- Handhold on top of a spa robot's lid, which also carries the lid's hinge.
- Datum: hinge axis, on the mid-plane; x rearward, z up (mm).
- Hinge block: slot 17.1 wide, its rear wall at x 4.5; pin 4 mm in diameter, a spring pin whose friction must hold the lid (0.4 N m) open. The lid opens by 80° and stops on that wall.
- Lid below: its top reaches z -31 under the arch; screw holes at x -31.3 and -18.5, z about -30.5, y ±59.4, driven from beneath, leaning forward by 28°.
- Behind, from x -6, a fixed handle continues the shape: about 185 wide, top 2 below the axis.
- A hand must pass through.
- Load: 90 N upward at x -25; the latch takes 15 N of it and the hinge 75.
- Sun, chlorinated water. 30,000 a year.

The hand pulls on the arch and the robot hangs mostly from its eye, so both are one moulding. ASA keeps its colour in the sun.

The arch is a shell of 2.2 mm with an opening about 108 mm wide, edged by a raised rim. Its section matches the fixed handle's, and it ends at x -6.5 so that the two read as one band.

A hand must pass through, and a large hand is some 30 mm thick. With the hinge at the brief's height over the lid, only 19 mm would be clear from the ribs under the band, at z -12, down to the lid's top. So the arch and the hinge axis stand 16 mm higher over the lid, which gives 35 mm. The fixed handle's designer is asked to raise its band and hinge block by the same 16 mm, on feet that stay where they are. Counted from the raised axis, the lid's top lies at z -47 and its screw holes at about z -46.5. The open lid, some 0.6 kg, hangs 16 mm further forward of the pin and pulls with 0.6 x 9.81 x 0.016 = 0.1 N m more. The pin must then hold 0.5 N m, not 0.4; its friction is 0.55 N m or more, so little is left over.

The eye is 16.8 mm wide, with 0.15 mm of play each side. At 75 N the pin bears with 75 / (16.8 x 4) = 1.1 MPa. The hole is moulded at 3.92 mm, so the spring pin stays squeezed and rubs. A flat heel on the eye meets the block's wall at 80°. Four ribs carry the eye into the shell, and a small hole cores the heel against sink marks.

Four blind bosses take screws from inside the lid, so none show. The rear two stand some 27 mm tall, and are cored to within 1.2 mm of the outside against sink marks. The mould opens along the screws' direction; two side cores form the eye's flanks and holes.

The model, in build123d:

```python
"""Grip arch. The hinge axis lies at x 130.5, z 237.5 here."""

import functools
import math
from build123d import *

CUT, KEEP = Mode.SUBTRACT, Mode.INTERSECT
UP, DOWN = (0, 0, 1), (0, 0, -1)
SIDES = (-1, 1)
WALL = 2.2
DRAFT = 0.7
PRESS = 0.04  # the hinge pin's hole is smaller than the pin by twice this
SWEEP = -1  # as a corner's radius: as round as its neighbours allow
PILOT = 2.3
BOSS = 6.4
WELL = 6.6


def leaning(origin, angle):
    """A plane whose x rises to the rear by that angle."""
    return Plane(origin, x_dir=(math.cos(math.radians(angle)), 0, math.sin(math.radians(angle))), z_dir=(-math.sin(math.radians(angle)), 0, math.cos(math.radians(angle))))


def polar(centre, r, angle):
    return centre[0] + r * math.cos(math.radians(angle)), centre[1] + r * math.sin(math.radians(angle))


def pad(x0, x1, y0, y1, r=0):
    return [(x0, y0, r), (x1, y0, r), (x1, y1, r), (x0, y1, r)]


def both(half):
    """An outline from its half on the +y side."""
    return [*half, *((p[0], -p[1], *p[2:]) for p in reversed(half) if p[1])]


HINGE = (130.5, 237.5)  # 16 higher over the lid than in the brief, so that a hand passes under the band
LID_SWING = 80
SIDE = Plane.XZ
DOME, DOME_R, DOME_HALF, DOME_SIDE_R = (108, 72), 133, 90, 68
LID_LEAN = 28
LID = leaning((DOME[0], 0, DOME[1]), LID_LEAN)
DECK_LINE = [(-40, 50), (170, 50), (170, 140), (122, 190, SWEEP), (102, 191, SWEEP), (82, 184, SWEEP), (40, 208), (-40, 208)]
WING_END = leaning((97, 0, 196), LID_LEAN + 3.2)
WING = [  # angle up from the nose; foot, ridge and edge as (y, radius)
    (-12, (14, 127), (34, 130), (92, 123)),
    (-3, (32, 124.5), (47, 126.6), (94.5, 120)),
    (10, (52, 114), (66, 117), (98.5, 115.3)),
    (25, (64, 104.5), (77, 107.8), (104, 111)),
    (44, (70, 98), (83, 102), (110.5, 108)),
    (60, (72, 98), (86, 104), (112, 111.5)),
    (74, (70, 100), (95, 114.5), (109, 118.5)),
    (86, (60, 109), (100, 124), (104, 124.3)),
    (100, (52, 112), (101, 130), (104, 130)),
]
BAND, BAND_FOOT, BAND_SEAM = [(80, 93, 227.5, 2.3), (102, 93, 231.5, 2.55), (124, 92.5, 235.5, 2.8), (143, 91.5, 238.5, 2.9), (162, 89, 237.5, 2.9)], 136, 124
ARCH_FACE = leaning((86, 0, 170), -8)
GRIP_HALF, GRIP_TOP, GRIP_RIM, ARCH_NOTCH = 54, 224, (2.6, 0.8), pad(37, 47, 79.5, 90, 3)
ARCH_SCREWS = [(48, 59.4, 109), (59.5, 59.4, 103.3)]  # along the lid's plane, y, height of the seat
EYE_R, EYE_HALF, EYE_PLAY, HEEL, HINGE_PIN = 4.4, 8.4, 0.15, 6.5, (4, 26)
HEEL_CORE = (HINGE[0] - 5.4, 2.8)  # x and size of the hole that cores the heel out


def slope(angle):
    return math.tan(math.radians(angle))


def outline(points, grow=0.0, z=0.0):
    """A closed wire through (x, y) or (x, y, corner radius), grown all round."""
    at = [Vector(p[0], p[1], z) for p in points]
    hand = math.copysign(1, sum(a.X * b.Y - b.X * a.Y for a, b in zip(at, at[1:] + at[:1])))
    corners = []
    for k, point in enumerate(points):
        before, after = at[k] - at[k - 1], at[(k + 1) % len(at)] - at[k]
        a, b = before.normalized(), after.normalized()
        turn = math.atan2(a.cross(b).Z, a.dot(b))
        out = (Vector(a.Y, -a.X) + Vector(b.Y, -b.X)).normalized() * hand
        tip, half, convex = at[k] + out * (grow / math.cos(turn / 2)), math.tan(abs(turn) / 2), math.copysign(1, turn * hand)
        r = point[2] if len(point) > 2 else 0
        r = 0.48 * min(before.length, after.length) / half if r == SWEEP else r
        r = max(r + grow * convex, 0.3) if r else 0
        corners.append((tip - a * r * half, tip - out * (convex * r * (1 / math.cos(turn / 2) - 1)), tip + b * r * half, r))
    edges = []
    for (start, middle, end, r), following in zip(corners, corners[1:] + corners[:1]):
        edges += [Edge.make_three_point_arc(start, middle, end)] if r else []
        edges.append(Edge.make_line(end, following[0]))
    return Wire(edges)


def slab(points, z0, z1, draft=DRAFT, grow=0.0, on=Plane.XY):
    """That outline drawn from z0 to z1; it narrows on the way by the draft."""
    if not draft:
        return Solid.extrude(on * Face(outline(points, grow, z0)), on.z_dir * (z1 - z0))
    return Solid.make_loft([on * outline(points, grow, z0), on * outline(points, grow - abs(z1 - z0) * slope(draft), z1)], ruled=True)


def across(points, half=150, grow=0.0):
    """A side view drawn straight across the robot."""
    return slab(points, -half, half, 0, grow, SIDE)


def peg(at, d, length, way=UP, draft=DRAFT):
    """A boss, or the core pin of a hole: d across at its root."""
    root = Plane(at, z_dir=way)
    return Solid.make_cone(d / 2, d / 2 - length * slope(draft), length, root) if draft else Solid.make_cylinder(d / 2, length, root)


def pilot(at, length, way=DOWN, d=PILOT):
    """The tapered hole for a thread-forming screw."""
    return peg(at, d + 0.1, length, way, 0.55)


def hole(at, length, way, d):
    return peg(at, d, length, way, 0)


def above(plane, z=0.0):
    return slab(pad(-400, 400, -400, 400), z, z + 400, 0, on=plane)


def behind(plane, x=0.0):
    return slab(pad(x, x + 400, -400, 400), -400, 400, 0, on=plane)


def pair(shape):
    return [shape, shape.mirror(Plane.XZ)]


@functools.cache
def dome(grow=0.0):
    """The dome's whole round, with sides that lean a little."""
    with BuildPart() as body:
        with BuildSketch(Plane.XY.offset(DOME[1])):
            with BuildLine():
                crown = [(DOME[0] - DOME_SIDE_R - (DOME_R - DOME_SIDE_R + grow) * math.cos(a), (DOME_HALF + grow) * math.sin(a)) for a in (math.radians(k * 88 / 8) for k in range(-8, 9))]
                Spline(*crown)
                Polyline(crown[-1], (DOME[0], crown[-1][1] + 3), (DOME[0], crown[0][1] - 3), crown[0])
            make_face()
        revolve(axis=Axis((DOME[0], 0, DOME[1]), (0, 1, 0)))
    return body.part.solid().rotate(Axis((DOME[0], 0, DOME[1]), (0, 1, 0)), -90)


@functools.cache
def wing(grow=0.0, reach=0.0):
    """The wing on the +y side with all that lies under it; reach carries its top on outward."""
    sections = []
    for angle, foot, ridge, edge in WING:
        at = lambda y, r: Vector(polar(DOME, r, 180 - angle)[0], y, polar(DOME, r, 180 - angle)[1])
        foot, ridge, edge = [(y, r + 1.1 * grow) for y, r in (foot, ridge, edge)]
        crown = ((ridge[0] + edge[0]) / 2, (ridge[1] + edge[1]) / 2 + (edge[0] - ridge[0]) / 40)
        rest = [edge, *([(edge[0] + reach, edge[1])] if reach else []), (edge[0] + 1.6 * reach - 2.5, 55), (foot[0], 55), foot, ridge]
        sections.append(Wire([Edge.make_three_point_arc(at(*ridge), at(*crown), at(*edge)), *(Edge.make_line(at(*a), at(*b)) for a, b in zip(rest, rest[1:]))]))
    return Solid.make_loft(sections)


@functools.cache
def lid_body(grow=0.0, reach=0.0):
    """Dome, finger scoop and wings as one solid."""
    with BuildPart() as body:
        add(dome(grow))
        add(across(DECK_LINE, grow=grow), mode=KEEP)
        add(pair(wing(grow, reach).cut(behind(WING_END, grow)).solid()))
    return body.part


def on_lid(u, y, w):
    return LID.from_local_coords((u, y, w))


FRONT = Plane((0, 0, 0), x_dir=UP, z_dir=(-1, 0, 0))  # the front view, as (z, y)


@functools.cache
def band(grow=0.0):
    """The body that the grip arch and the rear handle share."""
    sections = []
    for x, half, top, n in BAND:
        turns = [math.radians(a) for a in (6, 14, 25, 38, 52, 65, 76)]
        side = [(half + grow + 0.6, BAND_FOOT + grow), *(((half + grow) * math.cos(t) ** (2 / n), BAND_FOOT + (top + grow - BAND_FOOT) * math.sin(t) ** (2 / n)) for t in turns)]
        points = [(x, y, z) for y, z in [*side, (0, top + grow), *((-y, z) for y, z in side[::-1])]]
        sections.append(Wire([Edge.make_spline(points, parameters=list(range(len(points)))), Edge.make_line(points[-1], points[0])]))
    return Solid.make_loft(sections)


def grip_opening(grow=0.0):
    return slab(both([(150, GRIP_HALF + 3), (GRIP_TOP - 12, GRIP_HALF - 1, 17), (GRIP_TOP + 0.5, 22, SWEEP)]), -170, -70, 0, grow, FRONT)


def hinge_lug():
    """The eye in the side view; its flat heel lies on the block's rear wall when the lid is open."""
    heel = polar(HINGE, EYE_R + EYE_PLAY, LID_SWING)
    return [(116, HINGE[1] - EYE_R), (HINGE[0] + EYE_R, HINGE[1] - EYE_R, EYE_R - 0.2), (HINGE[0] + EYE_R, heel[1] - (HINGE[0] + EYE_R - heel[0]) / slope(LID_SWING), EYE_R), (*polar(heel, HEEL, LID_SWING + 90), 0.8), (119, HINGE[1] - 2.6)]


with BuildPart() as arch:
    add(band())
    add(behind(ARCH_FACE), mode=KEEP)
    fillet(arch.faces().sort_by(Axis.X)[0].edges().sort_by(Axis.Z)[-1], 2)
    add(grip_opening(GRIP_RIM[0]).intersect(behind(ARCH_FACE, -GRIP_RIM[1])).solid().cut(behind(ARCH_FACE, 0.5)))
    add(band(-WALL).intersect(behind(ARCH_FACE, WALL)).solid(), mode=CUT)
    add(grip_opening().cut(behind(ARCH_FACE, WALL + 0.5)), mode=CUT)
    with BuildPart(mode=Mode.PRIVATE) as inside:
        add(pair(slab(pad(20, 90, GRIP_HALF + 1.2, GRIP_HALF + 2.6), 90, 140, -DRAFT, on=LID)))  # the opening's side walls
        add([slab(pad(40, 95, y - 0.7, y + 0.7), 124, 154, -DRAFT, on=LID).intersect(above(leaning((BAND_SEAM, 0, 226.3), 2.5))).solid() for y in (-7.5, -2.5, 2.5, 7.5)])  # ribs under the hinge eye
        add(slab(pad(79.5, 80.7, -GRIP_HALF - 2, GRIP_HALF + 2), 114, 154, -0.55, on=LID).cut(band(-8.5)))  # and across the band
        add([peg(on_lid(u, s * y, w), BOSS, 40, LID.z_dir, -DRAFT) for u, y, w in ARCH_SCREWS for s in SIDES])
        add(band(-WALL / 2), mode=KEEP)
        add(behind(ARCH_FACE, WALL / 2), mode=KEEP)
    add(inside.part)
    add([lid_body(0.4), behind(Plane.XY, BAND_SEAM), slab(pad(60, 140, -100, 100), 120, 163, 0), *pair(slab(ARCH_NOTCH, 90, 125, -DRAFT, on=LID))], mode=CUT)
    add([peg(on_lid(u, s * y, w), WELL + 3.2, 12, -LID.z_dir, -DRAFT) for u, y, w in ARCH_SCREWS for s in SIDES], mode=CUT)
    add([pilot(on_lid(u, s * y, w), 2 * u - 84, LID.z_dir).intersect(band(-1.2)).solid() for u, y, w in ARCH_SCREWS for s in SIDES], mode=CUT)  # the rear ones core their tall bosses out
    add(across(hinge_lug(), EYE_HALF))
    add(hole((HEEL_CORE[0], -10, HINGE[1]), 20, (0, 1, 0), HEEL_CORE[1]), mode=CUT)
    add(hole((HINGE[0], -10, HINGE[1]), 20, (0, 1, 0), HINGE_PIN[0] - 2 * PRESS), mode=CUT)  # the spring pin's friction, 0.55 N m or more, holds the lid open against 0.5

result = arch.part
```
